- This piece joins a prosthetic hand's frame to its wrist plug and holds the cuff of the soft skin.
- Datum: the plug's top face, Z 0, on the wrist axis.
- Plug below: flange 33.5 mm across. Three M2.5 screws come up at radius 13.4, at 30°, 150° and 270°, and reach Z 4.6.
- Frame above: its foot stands at Z 6, with M3 threads at X ±11.3, Y −10.3 and 12.7.
- A 17 mm motor comes down to Z 1.3, centred on Y 3.4. Six 0.9 mm wires leave beneath it toward +Y at Z 0.7 and turn up beyond Y 16.
- Skin: a silicone cuff, about 45 mm inside, from Z −3.7 upward. A clear band of 49.2 mm bore squeezes it from Z −1.3 to 6.1.
- The plug's turning lugs, 38 mm across, end at Z −4.1.
- Load 220 N upward, parallel to the axis, through the finger pivot at X 12, Y 0; sweat, which must stay out of the hand.
- Yearly need: 1,000.

Most surfaces are round and share the wrist axis, so the base is turned from 7075 aluminium, then milled and drilled. Anodising protects it from sweat.

The outside is 45.4 mm, slightly more than the cuff's bore, so the silicone is stretched on. A groove 0.4 mm deep and 4 mm wide lies under the band and gives the squeezed skin an edge to hold. A skirt with a 42 mm bore runs down to Z −3.4, so the cuff is backed almost to its end and still clears the lugs.

The plug's flange centres in a 33.55 mm recess, 0.8 mm deep. Between plug and frame the base is 6 mm thick, enough for the M2.5 threads. The M3 screws are countersunk from below, because the plug's flange overlaps them and must seat flat.

An 18.5 mm opening clears the motor, and a 12 mm slot from it lets the wires out. The slot runs up to 3.8 mm past the plug's flange, and cut right through it would let sweat into the hand there. So it stops at Z 0, which leaves a 0.8 mm floor outside the recess, 0.25 mm below the wires. The flange is bedded in neutral silicone sealant, and so is its edge, which is all that meets the base across the slot. The heads of the four M3 screws are sealed likewise, since they lie partly outside the flange and their holes also lead into the hand. The three M2.5 threads run right through the base too, so their screws go in with thread locker, which seals them.

The 220 N pulls 12 mm off the axis, so the two frame screws on that side carry nearly all of it. That is about 120 N on the most loaded one, still little for an M3.

The part in build123d (millimetres):

```python
"""Wrist base. Z runs up the wrist's axis; the plug's top face, Z 0 in the brief, lies at z = 16.7 here (PLUG_TOP)."""

import math
from build123d import *

PLAY = 0.05
LEAD_IN = 0.3
FOOT_HEAD = 7.9
FLANGE_D = 33.5
PLUG_TOP = 16.7
PLUG_SCREW_R = 13.4
PLUG_SCREW_ANGLES = (30, 150, 270)
BASE_TOP, BASE_MOTOR_D, BASE_SLOT_W, BASE_SLOT_END, BASE_GROOVE, BASE_GROOVE_D = 22.7, 18.5, 12, 20.3, (16.5, 20.5), 44.6
BASE_PROFILE = [(45.4, 13.3, LEAD_IN), (45.4, BASE_GROOVE[0]), (BASE_GROOVE_D, BASE_GROOVE[0]), (BASE_GROOVE_D, BASE_GROOVE[1]), (45.4, BASE_GROOVE[1]), (45.4, BASE_TOP, 0.6), (0, BASE_TOP), (0, PLUG_TOP),
                (FLANGE_D + PLAY, PLUG_TOP), (FLANGE_D + PLAY, 15.9, LEAD_IN), (42, 15.9), (42, 13.3)]


def polar(radius, angle, centre=(0, 0)):
    return centre[0] + radius * math.cos(math.radians(angle)), centre[1] + radius * math.sin(math.radians(angle))


DRIVE_Y = 3.4
STANDARD_FOOT_SCREWS = [(x, y) for x in (-11.3, 11.3) for y in (-10.3, 12.7)]


def chamfered(profile):
    """A profile's corners as (diameter, z), with its chamfers cut."""
    points = []
    for before, (d, z, *cut), after in zip([profile[-1], *profile], profile, [*profile[1:], profile[0]]):
        for other in (before, after) if cut else ():
            share = cut[0] / math.hypot((other[0] - d) / 2, other[1] - z)
            points.append((d + (other[0] - d) * share, z + (other[1] - z) * share))
        points += [] if cut else [(d, z)]
    return points


def half_section(profile):
    with BuildSketch(Plane.XZ) as section:
        Polygon(*[(d / 2, z) for d, z in chamfered(profile)], align=None)
    return section.sketch


def hole(at, way, *steps):
    """The room of a stepped hole from a point along a direction; each step is (diameter, depth) or (diameter, depth, diameter at that depth)."""
    profile, depth = [(0, 0)], 0
    for d, to, *narrow in steps:
        profile += [(d, depth), (*(narrow or [d]), to)]
        depth = to
    profile = [p for p, q in zip(profile, [*profile[1:], (0, depth)]) if p != q] + [(0, depth)]
    with BuildPart() as room:
        revolve(Plane(at, z_dir=way) * half_section(profile), Axis(at, way))
    return room.part


def countersunk(at, way, d, depth):
    """The hole of an ISO 10642 screw."""
    return hole(at, way, (2.24 * d, (2.24 * d - CLEAR[d]) / 2, CLEAR[d]), (CLEAR[d], depth))


CLEAR = {1.6: 1.8, 2: 2.4, 2.5: 2.9, 3: 3.4}
UP = (0, 0, 1)
DOWN = (0, 0, -1)


def rounded(width, height, radius, at=(0, 0)):
    with BuildSketch() as shape:
        with Locations(at):
            RectangleRounded(width, height, radius)
    return shape.sketch


def motor_room():
    """Room for the motor's end, and the way of the wires."""
    with BuildSketch() as room:
        with Locations((0, DRIVE_Y)):
            Circle(BASE_MOTOR_D / 2)
        add(rounded(BASE_SLOT_W, BASE_SLOT_END - DRIVE_Y, 3, (0, (DRIVE_Y + BASE_SLOT_END) / 2)))
    return room.sketch


with BuildPart() as base:
    revolve(half_section(BASE_PROFILE), Axis.Z)
    extrude(Plane.XY.offset(PLUG_TOP) * motor_room(), amount=BASE_TOP - PLUG_TOP, mode=Mode.SUBTRACT)  # the floor left under the slot's end keeps sweat out
    for angle in PLUG_SCREW_ANGLES:
        add(hole((*polar(PLUG_SCREW_R, angle), PLUG_TOP), UP, (2.5, 7)), mode=Mode.SUBTRACT)
    for x, y in STANDARD_FOOT_SCREWS:
        add(hole((x, y, PLUG_TOP), DOWN, (FOOT_HEAD, 0.9)), mode=Mode.SUBTRACT)
        add(countersunk((x, y, PLUG_TOP), UP, 3, 7), mode=Mode.SUBTRACT)

result = base.part
```
